A vacuum robot's fan needs a housing that holds it softly, keeps suction and exhaust apart, and leads the exhaust to two outlets. 4,000 a year.

Datum: middle of four M5 threads at x ±147, z ±35, on two steel flanges; y forward from their rear faces.
- Fan: 100 mm across, axis at x 32, z 15, body from y 24 to 64. Its 58 mm motor tail reaches back to y −16. Mass 0.73 kg.
- A rubber ring, 106 mm across and 4 mm thick when fitted, sits at each end of the body. The front one seals against a wall at y 68. The squeeze is about 150 N.
- A lid with two 86 mm ducts, at x ±103, z −16, closes the rear at y −28. It takes six 3.5 mm tapping screws.
- The fan's lead leaves forward at x 118, z 15, through a grommet for a 26 mm hole.
- Clear of: posts at x ±161; an upright hose, 44 mm thick, at x −50, y 32.
- Warm air.

The outlets lie far apart and the fan is off centre, so the exhaust needs a shared chamber. The rear is a flat box, 316 × 150 mm and 28 mm deep, that feeds both ducts. A round cup stands forward from it and holds the fan. The cup is only 113 mm across at its root, which keeps it about 4 mm from the hose.

Inside the cup a ledge with an 88 mm opening ends at y 20. That leaves 4 mm to the fan's body for the rear rubber ring, and the ledge takes the 150 N squeeze as a closed ring. The motor's tail passes through the opening into the exhaust, which cools it.

All of it is one ABS moulding with walls near 2.5 mm. Cup and box draw from opposite sides, so no slides are needed. Six bosses, cored 2.8 mm, take the lid's screws. The front wall lies on the steel flanges and is held by the four M5 screws.

The model, in CadQuery:

```python
"""Fan box. The brief's datum lies at (0, -118, 370) here; the axes point the same ways."""

import math
import cadquery as cq

SIDES = (-1, 1)  # left, right
POST_BACK = -118
FAN_X = 32
FAN_Z = 385
FAN_FACE = -54
FAN_D = 100
PLENUM = (316, 150)
PLENUM_Z = 370
PLENUM_BACK = -146


def peg(point, d, length, draft):
    """A round boss or hole that runs along +Y from the point and narrows by the draft."""
    less = length * math.tan(math.radians(draft))
    return cq.Workplane(obj=cq.Solid.makeCone(d / 2, d / 2 - less, length, cq.Vector(*point), cq.Vector(0, 1, 0)))


def pad(plane, width, height, length, radius, draft):
    """An oblong boss or pocket that starts on the plane and narrows by the draft."""
    less = length * math.tan(math.radians(draft))
    foot = cq.Sketch().rect(width, height).vertices().fillet(radius)
    top = cq.Sketch().rect(width - 2 * less, height - 2 * less).vertices().fillet(radius - less)
    return plane.placeSketch(foot, top.moved(cq.Location(cq.Vector(0, 0, length)))).loft(ruled=True)


FAN_BOX_SCREWS = [(s * 147, v * 35) for s in SIDES for v in SIDES]
PLENUM_SCREWS = [(-144, 62), (144, 62), (-30, 64), (-144, -62), (144, -62), (0, -64)]
FAN_GROMMET = (118, 385 - PLENUM_Z)
M5_CLEAR = 5.5
GROMMET_HOLE = 26

depth = POST_BACK - PLENUM_BACK
shoulder, mouth = FAN_FACE - 44 - POST_BACK, FAN_FACE + 2 - POST_BACK
front = cq.Workplane("XZ", origin=(0, POST_BACK, PLENUM_Z))
cup = (FAN_X, POST_BACK, FAN_Z)

part = pad(front, *PLENUM, depth, 18, -1)
part = part.cut(pad(front.workplane(offset=2.5), PLENUM[0] - 5, PLENUM[1] - 5, depth, 15.5, -1))

part = part.union(peg(cup, FAN_D + 12.8, mouth, 0.6))
bore = (
    cq.Workplane("XY", origin=cup)
    .polyline([(0, -3), (53.9, -3), (53.5, shoulder - 2.5), (44, shoulder - 2.5), (44, shoulder), (53, shoulder), (53.5, mouth), (0, mouth)])
    .close()
    .revolve(360, (0, 0), (0, 1))
)
part = part.cut(bore)

for x, z in PLENUM_SCREWS:
    seat = (x, PLENUM_BACK, PLENUM_Z + z)
    part = part.union(peg(seat, 7, depth - 1, -0.6))
    part = part.cut(peg(seat, 2.8, depth - 3, 0.5))

drill = cq.Workplane("XZ", origin=(0, POST_BACK + 1, PLENUM_Z))
part = part.cut(drill.pushPoints(FAN_BOX_SCREWS).circle(M5_CLEAR / 2).extrude(4))
part = part.cut(drill.pushPoints([FAN_GROMMET]).circle(GROMMET_HOLE / 2).extrude(4))

result = part
```
